This lid closes the gear case in the swinging wheel arm of a floor robot, and holds the outer ends of its shafts. Measure from the arm's pivot axis and the motor's seat: x forward, y up, z outward. The case's rim, with walls 1.6 mm thick, lies at z 13.8, and the gears end at z 12.7. Two fixed 2 mm pins end at z 15, at (−11.5, 18.3) and (−26.4, 7.2). The wheel shaft's 6 mm journal, at (−49, 4), runs in the lid to z 15.1, with a tapered tip to 15.4, at 80 rpm, with up to 56 N at peak torque. A 4 mm pivot pin passes at (0, 0), and the housing's wall stands at z 19. Screws of 2.2 mm enter the case at (6.6, 4.5), (−60.2, −15.3) and (−56.6, 25.0). Hair and grit are about. The yearly need is 200,000.

Three shafts depend on this lid for their alignment, so it must be stiff and sit in one place only. It is moulded in glass-filled nylon, with a plate 1.8 mm thick. A step 0.8 mm deep enters the case, centres the lid and lengthens the path for grit.

The pins stand in blind holes of 2.04 mm with chamfered mouths, which find the pins as the lid goes on. The journal runs directly in a blind 6.2 mm bore. Over 2.1 mm of length, 56 N gives 56 / (6 × 2.1) = 4.4 MPa, modest at 80 rpm, so no second ball bearing is bought. Local bosses leave 1.1 mm of floor over each hole and keep the case shut.

Round the pivot a tube 8.7 mm thick reaches out to z 18.75. It guides the arm on its pin and leaves 0.25 mm of side play to the housing's wall.

The model, in build123d:

```python
"""Right arm lid."""

from functools import cache
from math import acos, atan2, cos, degrees, hypot, radians, sin
from build123d import *

DRAFT = 1
SMALL_BOSS = 5
SMALL_CLEAR = 2.5
CASE_H = 13
LID_T = 2.6
LID_STEP = 0.8
GEAR_PIN = 2
PINION, FIRST_WHEEL, FIRST_PINION = (0.5, 12, 0.3), (0.5, 44, -0.3), (0.6, 12, 0.3)  # module, teeth, shift
SECOND_WHEEL, SECOND_PINION, AXLE_WHEEL = (0.6, 50, -0.3), (0.8, 12, 0.3), (0.8, 45, -0.3)
SMALL_FACE = (17, 6.2, 1.5, 2)
AXLE_X = 1
TYRE_D = 72
TYRE_W = 21
TRACK = 230
ARM_Y = TRACK / 2 + TYRE_W / 2 + 0.8
PIVOT = (50, 32)
WHEEL_MOTOR_AT = (52, 54)
HOUSING_Y = (99.6, 147.8)


def outline(*corners):
    """A polygon; a third number rounds that corner."""
    face = Face(Wire.make_polygon([c[:2] for c in corners]))
    for x, y, r in (c for c in corners if len(c) > 2 and c[2]):
        face = face.fillet_2d(r, [face.vertices().sort_by_distance((x, y))[0]])
    return face if face.normal_at().Z > 0 else -face


def disc(d, x=0, y=0):
    return Face(Wire.make_circle(d / 2, Plane((x, y, 0))))


def discs(d, places):
    return [disc(d, *p) for p in places]


def polar(r, angle, about=(0, 0)):
    return about[0] + r * cos(radians(angle)), about[1] + r * sin(radians(angle))


def bearing_of(a, b):
    return degrees(atan2(b[1] - a[1], b[0] - a[0]))


def hull(circles, grow=0):
    """The taut outline round circles (x, y, r)."""
    reach = lambda c, a: c[0] * cos(radians(a)) + c[1] * sin(radians(a)) + c[2]
    outermost = [max(circles, key=lambda c: reach(c, a / 2)) for a in range(720)]
    ring = [c for k, c in enumerate(outermost) if c != outermost[k - 1]]
    pairs = list(zip(ring, ring[1:] + ring[:1]))
    normals = [bearing_of(a, b) - degrees(acos((a[2] - b[2]) / hypot(b[0] - a[0], b[1] - a[1]))) for a, b in pairs]
    edges = []
    for k, (a, b) in enumerate(pairs):
        sweep = (normals[k] - normals[k - 1]) % 360
        edges.append(Edge.make_three_point_arc(*(polar(a[2] + grow, normals[k - 1] + sweep * f, a) for f in (0, 0.5, 1))))
        edges.append(Edge.make_line(polar(a[2] + grow, normals[k], a), polar(b[2] + grow, normals[k], b)))
    return Face(Wire(edges))


PLANES = {"z": (Plane.XY, 1), "y": (Plane.XZ, -1), "x": (Plane.YZ, 1)}


def pad(sketch, start, end, draft=DRAFT, on="z", mode=Mode.ADD):
    """Extrudes from one level to another, narrowing by the draft."""
    plane, sense = PLANES[on] if isinstance(on, str) else (on, 1)
    base = plane.offset(sense * start)
    way = plane.z_dir * sense * (1 if end > start else -1)
    faces = [base * f for s in (sketch if isinstance(sketch, list) else [sketch]) for f in s.faces()]
    if not draft:
        return extrude(faces, abs(end - start), dir=way, mode=mode)
    prisms = extrude(faces, abs(end - start), dir=way, mode=Mode.PRIVATE).solids()
    flanks = lambda prism: [f for f in prism.faces() if abs(f.normal_at().dot(way)) < 0.5]
    return add([p.draft(flanks(p), Plane(base.origin, z_dir=way), draft) for p in prisms], mode=mode)


def pocket(sketch, start, end, draft=DRAFT, on="z"):
    pad(sketch, start, end, draft, on, Mode.SUBTRACT)


def holes(d, places, start, end, on="z"):
    pocket(discs(d, places), start, end, 0, on)


def turn(profile, places=((0, 0),), mode=Mode.ADD):
    """Revolves a profile of (radius, z) about an upright axis at each place."""
    solid = revolve(Plane.XZ * outline(*profile), Axis.Z, mode=Mode.PRIVATE)
    with Locations(*places):
        add(solid, mode=mode)


def lead_in(d, places, face, way, size=0.4):
    """Chamfers the mouths of holes that run from a face in that way along z."""
    turn([(0, face), (d / 2 + size, face), (d / 2, face + way * size), (0, face + way * size)], places, Mode.SUBTRACT)


def apart(a, b):
    return a[0] * ((a[1] + b[1]) / 2 + a[2] + b[2])


def meet(a, ra, b, rb, side):
    """Where a shaft stands that is ra from a and rb from b."""
    d = hypot(b[0] - a[0], b[1] - a[1])
    return polar(ra, bearing_of(a, b) + side * degrees(acos((ra**2 + d**2 - rb**2) / (2 * ra * d))), a)


class Train:
    """Three spur stages in a flat case, in the case's own coordinates: motor, first gear, middle gear, output."""

    def __init__(self, motor, output, meshes, lean, side, face=SMALL_FACE):
        self.face, middle = face, polar(apart(*meshes[2]), lean, output)
        self.meshes, self.shafts = meshes, [motor, meet(middle, apart(*meshes[1]), motor, apart(*meshes[0]), side), middle, output]
        self.motor_turn = bearing_of(motor, self.shafts[1]) + 90
        self.motor_screws = [polar(way * face[0] / 2, self.motor_turn, motor) for way in (1, -1)]
        wheels = [(*at, m * (z / 2 + 1 + x) + 0.8) for at, (_, (m, z, x)) in zip(self.shafts[1:], meshes)]
        self.room = [(*motor, face[1] / 2 + 1.5), *wheels, *((*p, 3.2) for p in self.motor_screws)]
        self.turns = [0]  # each gear's angle, so that teeth meet gaps
        for k in (2, 1, 0):
            (_, small, _), (_, large, _) = meshes[k]
            line = bearing_of(self.shafts[k + 1], self.shafts[k])
            self.turns.insert(0, line + 180 + 180 / small - (self.turns[0] - line) * large / small)


FIRST_STAGE = (PINION, FIRST_WHEEL)
in_arm = lambda p: (p[0] - PIVOT[0], p[1] - PIVOT[1])
AXLE = in_arm((AXLE_X, TYRE_D / 2))
WHEEL_TRAIN = Train(in_arm(WHEEL_MOTOR_AT), AXLE, [FIRST_STAGE, (FIRST_PINION, SECOND_WHEEL), (SECOND_PINION, AXLE_WHEEL)], 8, 1)
JOURNAL = 6
CASE_RIM = CASE_H + LID_STEP


def gear_lid(train, more, screws, journal):
    """Its step enters the case, and brings the seats over the pins."""
    top = CASE_H + LID_T
    pad([hull(train.room + more, 1.75), *discs(SMALL_BOSS, screws)], CASE_RIM, top, 0)
    pad(hull(train.room + more, 0.14), CASE_RIM, CASE_H, 10)
    pad(discs(5, train.shafts[1:3]), top, top + 0.6)
    holes(GEAR_PIN + 0.04, train.shafts[1:3], CASE_H, CASE_H + 2.1)
    lead_in(GEAR_PIN + 0.04, train.shafts[1:3], CASE_H, 1)
    holes(SMALL_CLEAR, screws, CASE_RIM, top)
    if journal:
        pad(disc(JOURNAL + 4, *train.shafts[3]), top, top + 1.2)
        holes(JOURNAL + 0.2, train.shafts[3:], CASE_H, CASE_H + 2.7)


SHOULDER = (*in_arm((10, 56)), 3.2)
ARM_ROOM = [(0, 0, 2.6), SHOULDER]
ARM_SCREWS = [in_arm((56.6, 36.5)), polar(22.3, 240, AXLE), polar(22.3, 110, AXLE)]
PIVOT_TUBE = (HOUSING_Y[0] + 2.75 - ARM_Y, HOUSING_Y[1] - 2.75 - ARM_Y)


@cache
def make_right_arm_lid():
    with BuildPart() as lid:
        gear_lid(WHEEL_TRAIN, ARM_ROOM, ARM_SCREWS, journal=True)
        pad(disc(8.7), CASE_RIM, PIVOT_TUBE[1])
        holes(4.2, [(0, 0)], CASE_H, PIVOT_TUBE[1])
    return lid.part


result = make_right_arm_lid()
```
